The coils of a motor are wound straight onto its steel core, and this part keeps the wire off one end of it. Heights are from the core's end face.

- Core: 27 teeth, 5.5 mm wide. Slots run from 34 mm to 48.5 mm off the axis, then narrow to mouths of 3 mm.
- Three 1.6 mm holes in the core, 33.3 mm off the axis, at 0, 160 and 200° on tooth centres.
- Coil ends stand 3.5 mm high on the part and must not slip inward or outward.
- Magnets turn outside, on a 103 mm diameter. A fixed neck of 64.6 mm lies inside.
- Other parts begin 6.5 mm above the core.
- The winding reaches 130 °C.
- 20,000 a year, two to a motor.

Wire pulled tight over a steel edge cuts its enamel, so each tooth end needs a cap. One ring caps all 27 at once: a plate 1.2 mm thick, cut out to follow the slots.

Two fences, 1.3 mm thick at the foot, keep the coils in place. They rise to 5 mm, just above the coil ends at 4.7, and stay under the 6.5 mm limit. The inner fence runs unbroken behind the slots and ties the teeth together. The outer one is open at each slot mouth, so that the wire can enter. At 100.6 mm across, the part stands 1.2 mm clear of the magnets.

Three pegs, 1.5 mm thick and 2 mm long, set it on the core before winding; afterwards the coils hold it.

PA6-GF30 stays stiff under wire tension at winding temperature. It is injection-moulded with 0.5° of draft in the slots, so the tool opens straight.

The part in build123d (millimetres):

```python
"""Insulator."""

import math
from build123d import *

BOSS_DRAFT = 2.5
SLOTS = 27
STATOR_D = 102
TOOTH_W = 5.5
SLOT_ROOT = 34  # from the axis
SHOE = (48.5, 49.8)  # a tooth's shoe begins and reaches its full width, from the axis
SLOT_MOUTH = 3
END_PLATE_T = 1.2
MOULD_DRAFT = 0.5
FENCE_T = 1.3
FENCE_H = 5
INSULATOR_D = (65, 100.6)
PEG = (1.5, 2)  # on the insulators: diameter, length
PEG_REACH = 33.3  # from the axis
PEG_TEETH = (0, 12, 15)


def lean(height, angle):
    """How far a wall at that angle moves over that height."""
    return height * math.tan(math.radians(angle))


def polar(radius, angle, across=0):
    """A point at that radius and angle, shifted along the tangent."""
    c, s = math.cos(math.radians(angle)), math.sin(math.radians(angle))
    return (radius * c - across * s, radius * s + across * c)


def outline(*corners, plane=Plane.XZ):
    """A closed sketch through the corners; a third number rounds its corner."""
    with BuildSketch(plane) as sketch:
        Polygon(*[corner[:2] for corner in corners], align=None)
        for u, v, radius in (corner for corner in corners if len(corner) == 3):
            fillet(sketch.vertices().sort_by_distance((u, v, 0))[0], radius)
    return sketch.sketch


def tapered(sketch, amount, draft, end_r=0):
    """Each face of a sketch drawn along z, narrowing as it goes; its far end may be rounded."""
    way = Vector(0, 0, math.copysign(1, amount))
    solids = [Solid.extrude_taper(face if face.normal_at().dot(way) > 0 else -face, way * abs(amount), draft) for face in sketch.faces()]
    return [solid.fillet(end_r, solid.faces().sort_by(Axis((0, 0, 0), way))[-1].edges()) if end_r else solid for solid in solids]


def slot_corners(reach=STATOR_D / 2 + 1):
    """A slot of the core that lies along x."""
    half = 180 / SLOTS
    flank = lambda x: lean(x, half) - TOOTH_W / 2 / math.cos(math.radians(half))
    side = [(SLOT_ROOT, flank(SLOT_ROOT)), (SHOE[0], flank(SHOE[0])), (SHOE[1], SLOT_MOUTH / 2), (reach, SLOT_MOUTH / 2)]
    return [(x, -y) for x, y in side[::-1]] + side


def peg_places():
    """At the roots of three teeth, where the core locates both insulators."""
    return [polar(PEG_REACH, tooth * 360 / SLOTS) for tooth in PEG_TEETH]


inner, outer = INSULATOR_D[0] / 2, INSULATOR_D[1] / 2
with BuildPart() as insulator:  # end plate with two fences for the coils
    revolve(outline((inner, 0), (outer, 0), (outer - 0.1, FENCE_H), (outer - FENCE_T + 0.1, FENCE_H), (outer - FENCE_T, END_PLATE_T),
                    (inner + FENCE_T, END_PLATE_T), (inner + FENCE_T - 0.1, FENCE_H), (inner + 0.1, FENCE_H)), Axis.Z)
    with BuildSketch(Plane.XY.offset(FENCE_H), mode=Mode.PRIVATE) as slots:
        with PolarLocations(0, SLOTS, start_angle=180 / SLOTS):
            add(offset(outline(*slot_corners(), plane=Plane.XY), lean(FENCE_H, MOULD_DRAFT), kind=Kind.INTERSECTION, mode=Mode.PRIVATE))
    add(tapered(slots.sketch, -FENCE_H, MOULD_DRAFT), mode=Mode.SUBTRACT)
    with BuildSketch(mode=Mode.PRIVATE) as pegs:
        with Locations(*peg_places()):
            Circle(PEG[0] / 2)
    add(tapered(pegs.sketch, -PEG[1], BOSS_DRAFT, 0.3))

result = insulator.part
```
